This part takes the torque of a robot's elbow gear to the next link. It also clamps the inner ring of the joint's main bearing. z = 0 is the face toward the next link, z into the joint.

- Torque: 204 Nm peak
- Next link: bore Ø108, 11.5 mm deep, with 20 countersunk holes for M4 × 12 screws from outside at z = 5.5, first at 9°; a Ø3 dowel at radius 50.5, 0°, standing in by 3 mm
- Gear hub: end face at z = 14.5, pilot Ø70, twelve M5 threads on Ø56, first at 15°
- Bearing: inner ring face at z = 19.5, may be touched up to Ø78; it must be nipped firmly
- A fixed seal rubs on this part at z = 11.5, outside Ø100; behind it a fixed plate leaves a Ø92 opening
- Wires and a Ø19 tube collar pass the centre
- 500 a year

The torque passes by screws at both ends: 204 / (12 × 0.028) = 607 N at each M5, and 204 / (20 × 0.054) = 189 N at each M4. I turn the part from a 42CrMo4 slug, drill and tap it, and blacken it.

The Ø107.94 rim slides into the link's bore and ends flush at z = 11.5 for the seal. It takes 20 radial M4 threads, set 0.05 mm further along z than the countersinks so that the heads draw the faces together. A Ø3.1 hole takes the dowel.

A lip, Ø70.05 to Ø78, reaches back to the bearing. It is ground to the bearing it gets, so that 0.01 mm stays open at the hub and the screws clamp the inner ring. Steel takes that grinding and holds the size.

The M5 heads sit in a 7 mm deep dish, clear of the next link. The centre is open to Ø22.

The model, in build123d:

```python
"""Medium output flange."""

import functools
import math
from collections import namedtuple
from build123d import *

Bolts = namedtuple("Bolts", "m length count circle first apart", defaults=(0, 0, 0))  # thread, screw length, number, pitch circle, angles
Ring = namedtuple("Ring", "bore d width")
Round = namedtuple("Round", "r")  # a rounded corner of a turned section
Disc = namedtuple("Disc", "d hole flat clip notch")  # a drive board; the flat faces the port and carries a cable clip, the notches pass the leads
PITCH = {2: 0.4, 2.5: 0.45, 3: 0.5, 4: 0.7, 5: 0.8, 6: 1, 8: 1.25}  # ISO 261 coarse
CLEAR = {2: 2.4, 2.5: 2.9, 3: 3.4, 4: 4.5, 5: 5.5, 6: 6.6, 8: 9, 10: 11}  # ISO 273 medium
HEAD = {2: 3.8, 2.5: 4.5, 3: 5.5, 4: 7, 5: 8.5, 6: 10, 8: 13, 10: 16}  # ISO 4762
B6802, B6803, B6804, B6805, B6806 = Ring(15, 24, 5), Ring(17, 26, 5), Ring(20, 32, 7), Ring(25, 37, 7), Ring(30, 42, 7)
B6702, B6704, B6705 = Ring(15, 21, 4), Ring(20, 27, 4), Ring(25, 32, 4)
LEAD, EDGE = 0.5, 0.3  # lead-in chamfer, broken edge
SLIP = 0.05
RIM_PLAY = 0.06
SEAM_DRAW = 0.05  # a seam's threads stand so far off their countersinks, so that the heads draw its faces together
PLATE_NIP, HUB_NIP = 0.15, 0.01  # a crossed roller bearing's outer and inner ring stand so far proud, for the screws to clamp them
STOCK = 1.5
SEAM_SLOPE = 26  # of the plane on which cap and housing meet
BAND_SEAT, SEAM_GAP, SHOULDER_W = 2, 0.5, 7
DOWEL_D = 3
DOWEL_HOLE = 5.5
CAP_LAP = 2.5
GASKET_W = 3.2
SLIDE_SEAT = 2
SLIDE_FOAM_T, SLIDE_FOAM_GRIP = 1.5, 0.4  # squeezed by a third behind the slide ring, and tight in the housing's mouth
CUP_PILOT = 1
FLANGE_T = 3
FLANGE_PILOT = 1.5
DISH = 7
CARRIER_BACK = 5
BEARING_LIP = 1.5
SPRING_ROOM = 1.5
CODE_SEAT = 10
CODE_T = 1.5
READER_GAP = 0.5
SENSOR_T = 1
READER_Z = CODE_SEAT + CODE_T + READER_GAP + SENSOR_T
READER_FOOT_H = 4.5
READER_SHIM = Ring(4, 8, 0.5)  # DIN 988; stacked to 0.15 ... 0.85 in steps of 0.05 from the code rings' measured height, it sets the air gap
PILLAR_D = 6
PILLAR_ROOM = 1.5
BOARD_Z, BOARD_T = 18, 1.6
AIR_GAP = 0.5
COIL_GAP = 1
JOINT_TABLE = {
    "name": ("Large", "Medium", "Small"),
    "gear": (32, 25, 17),
    "ratio": (120, 100, 100),
    "d": (152, 120, 86),
    "front": (84, 67, 64),
    "port": (86, 67, 53),
    "band": (11, 12, 10),
    "seam": (46, 49, 35),
    "top": (95, 88, 75),
    "bevel": (28, 23, 0),  # depth of the crescent on the cap's far side
    "blend": ((6, 15), (5, 13), (6, 12)),  # width of the blend round the port: in the crotch, on the flank
    "posts": (Bolts(3, 8, 3, 94, 60), Bolts(3, 8, 3, 94, 60), Bolts(3, 8, 3, 54, 60)),
    "wall": (5, 4.5, 4),
    "rim": (138, 108, 75),  # pilot of a seam
    "band_grip": (0.8, 0.7, 0.6),  # a side: the free band's bore lies so far under its neck
    "band_wall": (2.8, 2.7, 2.6),
    "seam_bolts": (Bolts(4, 12, 24, 0, 7.5), Bolts(4, 12, 20, 0, 9), Bolts(3, 8, 12, 0, 7.5)),
    "seam_z": (5.1, 5.5, 4.4),
    "window": ((16, 34), (16, 26), (14, 16)),  # wire way in the port's floor: width, run toward the cap
    "mouth": (144, 115, 80),
    "plate_t": (7, 5.5, 5),
    "plate_bolts": (Bolts(4, 12, 12, 130, 15), Bolts(3, 10, 16, 107), Bolts(2.5, 8, 8, 72, 22.5)),
    "roller": (Ring(80, 120, 16), Ring(70, 100, 13), Ring(50, 66, 8)),
    "inner_lip": (88, 78, 53.5),  # shoulders that clear the bearing's seals
    "outer_lip": (111, 92, 61),
    "hub_lip": (3, 3, 2),
    "hub_pilot": (3, 5, 3),
    "cup_sink": (0, 10, 0),  # the cup stands so deep in the hub
    "hub_bolts": (Bolts(6, 20, 12, 66, 15), Bolts(5, 16, 12, 56, 15), Bolts(4, 12, 6, 40, 30)),
    "cup": (Ring(26, 82, 28), Ring(20, 63, 24), Ring(12, 43, 20)),  # bore, outside, length to the rigid ring
    "cup_boss": (52, 40, 27),
    "cup_bolts": (Bolts(8, 20, 8, 40), Bolts(6, 16, 8, 30), Bolts(4, 12, 8, 20)),
    "block_t": (5, 4, 3),
    "ring_d": (110, 85, 60),
    "ring_t": (14, 10, 6.5),
    "ring_bolts": (Bolts(5, 22, 16, 100), Bolts(4, 16, 16, 75), Bolts(3, 12, 16, 54)),
    "cam_t": (8, 7, 5),
    "cam_bolts": (Bolts(4, 12, 4, 41, 45), Bolts(3, 10, 4, 34, 45), Bolts(2.5, 8, 4, 26, 45)),
    "web": (Ring(88, 0, 9), Ring(67, 0, 7), Ring(47, 0, 6.5)),
    "collar": (Ring(30, 50, 4), Ring(25, 41, 3), Ring(20, 32, 3)),  # of the motor shaft: cam pilot, outside, width
    "seal": (Ring(32, 42, 4), Ring(28, 35, 4), Ring(19, 27, 4)),
    "inner_seal": (Ring(20, 26, 4), Ring(16, 22, 3), Ring(11, 17, 4)),  # in the motor shaft, on the cable tube
    "front_bearing": (B6806, B6805, B6803),
    "rear_bearing": (B6805, B6804, B6802),
    "code_bearing": (B6705, B6704, B6702),
    "spring_t": (0.55, 0.45, 0.3),  # preloads of 80, 75 and 60 N
    "circlip": (Ring(29.2, 33.8, 1.5), Ring(24.2, 27.7, 1.2), Ring(16.4, 19.9, 1.2)),  # type SW, without lugs
    "bore_circlip": (Ring(38.6, 43.2, 1.5), Ring(33.4, 38, 1.5), Ring(23.3, 26.8, 1.2)),  # type SB; takes the cam's thrust while a load is lowered
    "rotor_seat": (28, 23, 16.5),
    "stator": (Ring(80, 115, 23), Ring(60, 85, 20), Ring(36, 60, 14)),  # the arm joints' rated torque asks under 16 kPa of the air gap, as they run shut and uncooled
    "slots": (24, 24, 18),
    "poles": (20, 20, 16),
    "end_turn": (5, 4.5, 4.5),
    "coil_sink": (FLANGE_PILOT, FLANGE_PILOT, 0),  # depth of the front flange's groove for the end turns
    "back_gap": (COIL_GAP, COIL_GAP, 1.5),  # from the end turns to the carrier's back
    "rotor_lap": (3, 4, 0),  # the rotor's rim stands so far before its hub, round the front bearing
    "motor_d": (139, 107, 76),
    "motor_bolts": (Bolts(4, 16, 6, 130, 30), Bolts(3, 12, 6, 100, 30), Bolts(2.5, 12, 6, 70.5, 30)),
    "lead_slot": ((50, 8, 16), (37, 6, 14), (26.2, 4, 9)),  # for the motor leads: radius, width, length
    "brake": (Ring(32, 84, 18), Ring(26, 66, 16), Ring(20, 47, 14)),
    "brake_bolts": (Bolts(4, 16, 3, 74), Bolts(3, 16, 3, 58), Bolts(2.5, 16, 3, 41.6)),
    "tube": (20, 16, 11),
    "tube_bore": (17, 14, 9),
    "board": (Disc(104, 13, 44, 5.2, 6), Disc(104, 13, 44, 5.2, 6), Disc(74, 12, 29, 5.2, 4)),
    "cap_spacer": (8, 8, 12),
    # Ratings
    "roller_name": ("RB8016", "RB7013", "RA5008"),
    "motor_nm": (3.4, 1.6, 0.5),
    "motor_watts": (960, 450, 150),
    "motor_amps": (18, 9, 3.5),
    "brake_nm": (3.8, 2, 0.5),
    "brake_watts": (12, 10, 6),
    "rated": (330, 130, 39),  # the motor's torque through a gear of 78 to 82% efficiency
    "peak": (459, 204, 70),  # the gear's limit for starting and stopping
    "speed": (150, 180, 180),
    "roller_grams": (700, 350, 80),
    "gear_grams": ((480, 130, 280), (220, 65, 135), (75, 25, 50)),  # rigid ring, flexspline, wave generator
    "motor_grams": ((1080, 410), (480, 240), (200, 70)),
    "brake_grams": ((560, 60), (310, 35), (125, 15)),
}


class Size:
    """One column of the table, and the stations that follow from it, from the output to the cap."""

    def __init__(self, column, **changes):
        self.__dict__.update({name: row[column] for name, row in JOINT_TABLE.items()}, **changes)
        self.reach = self.front + self.band
        self.port_d = self.d - 2
        self.neck_d = self.d - 2 * BAND_SEAT
        self.neck_l = self.band - SEAM_GAP
        self.throat = self.rim - 2 * SHOULDER_W
        self.dowel_r = (self.rim - SHOULDER_W) / 2
        self.seam_thread = self.seam_bolts.length - (self.neck_d - self.rim) / 2 + 1.5
        self.hub_t = self.hub_pilot + self.roller.width + self.hub_lip
        self.hub_deck = self.hub_t - self.cup_sink
        self.plate_sink = self.plate_bolts.m + 0.3
        self.slide_foam = Ring(self.mouth + SLIDE_FOAM_GRIP - 2 * GASKET_W, self.mouth + SLIDE_FOAM_GRIP, SLIDE_FOAM_T)
        self.flats = self.rear_bearing.bore - 1
        self.output_code = Ring(self.tube + 6, self.tube + 14, CODE_T)
        self.motor_code = Ring(self.tube + 18, self.tube + 26, CODE_T)
        self.code_hub = self.code_bearing.d + 4
        self.pillar_r = (self.brake.d + PILLAR_D) / 2 + PILLAR_ROOM
        self.pillar_h = self.brake.width + READER_Z - READER_FOOT_H - READER_SHIM.width
        self.z_plate = SLIDE_SEAT - self.front
        self.z_roller = self.z_plate + self.plate_t
        self.z_shoulder = self.z_roller + PLATE_NIP
        self.z_gear_room = self.z_roller + self.roller.width + 4
        self.z_hub = self.z_roller - self.hub_pilot
        self.z_cup = self.z_hub + self.hub_deck - CUP_PILOT
        self.z_ring = self.z_cup + self.cup.width
        self.z_web = self.z_ring + self.ring_t
        self.z_motor = self.z_web + self.web.width
        self.z_window = max(0, self.z_motor + STOCK + self.window[0] / 2 + 0.5)  # keeps the wire way behind the web
        self.z_seal = self.z_web + self.collar.width + 1
        self.z_front_bearing = self.z_seal + self.seal.width + 1
        self.z_circlip = self.z_front_bearing + self.front_bearing.width
        self.z_carrier = self.z_motor + FLANGE_T
        self.z_stack = self.z_carrier + FLANGE_PILOT - self.coil_sink + COIL_GAP + self.end_turn
        self.z_rotor_hub = self.z_stack + self.rotor_lap
        self.z_nose = self.z_rotor_hub - AIR_GAP
        self.z_brake = self.z_stack + self.stator.width + self.end_turn + self.back_gap + CARRIER_BACK
        self.z_spring = self.z_brake - BEARING_LIP - SPRING_ROOM
        self.z_rear_bearing = self.z_spring - self.rear_bearing.width
        self.z_code = self.z_brake + self.brake.width
        self.z_board = self.z_code + BOARD_Z
        self.z_boss = self.z_board + BOARD_T + self.cap_spacer
        self.seam_plane = Plane(Pos(0, 0, self.seam) * Rot(0, -SEAM_SLOPE, 0))
        self.rim_plane = Plane(Pos(0, 0, CAP_LAP) * self.seam_plane.location)
        self.port_plane = Plane(Pos(self.port, 0, 0) * Rot(0, 90, 0))


LARGE, MEDIUM, SMALL = SIZES = [Size(column) for column in range(3)]
DOWN = (Align.CENTER, Align.CENTER, Align.MAX)


def polar(r, angle, *z):
    return (r * math.cos(math.radians(angle)), r * math.sin(math.radians(angle)), *z)


def spots(bolts):
    return [polar(bolts.circle / 2, bolts.first + k * (bolts.apart or 360 / bolts.count)) for k in range(bolts.count)]


def pattern(bolts, z, down=False):
    """Places on a face at z; each one's own z points out of the face."""
    return [Pos(x, y, z) * Rot(180 * down, 0, 0) for x, y in spots(bolts)]


def around(bolts, d, z):
    """Places round the diameter d, z outward."""
    return [Rot(0, 0, bolts.first + k * (bolts.apart or 360 / bolts.count)) * Pos(d / 2, 0, z) * Rot(0, 90, 0) for k in range(bolts.count)]


def radial(s, d, draw=0):
    """Places of a seam's screws."""
    return around(s.seam_bolts, d, s.seam_z + draw)


def corners(section):
    """(radius, z) of a half section given as (diameter, z), (diameter, z, chamfer) or (diameter, z, Round); the last stay sharp here."""
    points, out = [(row[0] / 2, row[1]) for row in section], []
    for k, (row, here) in enumerate(zip(section, points)):
        if len(row) == 2 or isinstance(row[2], Round):
            out.append(here)
            continue
        for other in (points[k - 1], points[(k + 1) % len(points)]):
            share = row[2] / math.dist(here, other)
            out.append(tuple(a + (b - a) * share for a, b in zip(here, other)))
    return out


def half_section(section, plane=Plane.XY):
    """The sketch that is revolved about the plane's z."""
    with BuildSketch(Plane(plane.origin, plane.x_dir, -plane.y_dir)) as sketch:
        with BuildLine():
            Polyline(corners(section), close=True)
        make_face()
        for d, z, corner in (row for row in section if isinstance(row[-1], Round)):
            fillet(sketch.vertices().sort_by_distance((d / 2, z))[0], corner.r)
    return sketch.sketch


def drill_depth(m, thread):
    return thread + 2.5 * PITCH[m]


def bored(places, d, depth):
    with Locations(*places):
        Cylinder(d / 2, depth, align=DOWN, mode=Mode.SUBTRACT)


def tapped(places, m, thread):
    """Blind threads, with the tap drill's run-out."""
    bored(places, m, thread)
    bored(places, m - PITCH[m], drill_depth(m, thread))


def rim_holes(s):
    """Threads round the male half of a seam, and the dowel hole in its face at z = 0."""
    tapped(radial(s, s.rim, SEAM_DRAW), s.seam_bolts.m, s.seam_thread)
    bored([Pos(s.dowel_r, 0) * Rot(180, 0, 0)], DOWEL_D + 0.1, DOWEL_HOLE)


def output_flange_section(s):
    """Its lip is ground to the width of the bearing that it gets, to leave the nip."""
    top, floor, dish = s.z_roller + s.reach, s.z_hub + s.reach - HUB_NIP, s.hub_bolts.circle + HEAD[s.hub_bolts.m] + 2
    return [(dish, 0, LEAD), (s.rim - RIM_PLAY, 0, LEAD), (s.rim - RIM_PLAY, s.neck_l, EDGE), (s.inner_lip, s.neck_l), (s.inner_lip, top, EDGE),
            (s.roller.bore + SLIP, top, EDGE), (s.roller.bore + SLIP, floor), (s.tube + 6, floor, EDGE), (s.tube + 6, DISH, 2), (dish, DISH)]


def make_output_flange(s):
    with BuildPart() as part:
        revolve(half_section(output_flange_section(s)))
        bored(pattern(s.hub_bolts, DISH, down=True), CLEAR[s.hub_bolts.m], s.z_hub + s.reach - DISH)
        rim_holes(s)
    return part.part


make_medium_output_flange = functools.partial(make_output_flange, MEDIUM)

result = make_medium_output_flange()
```
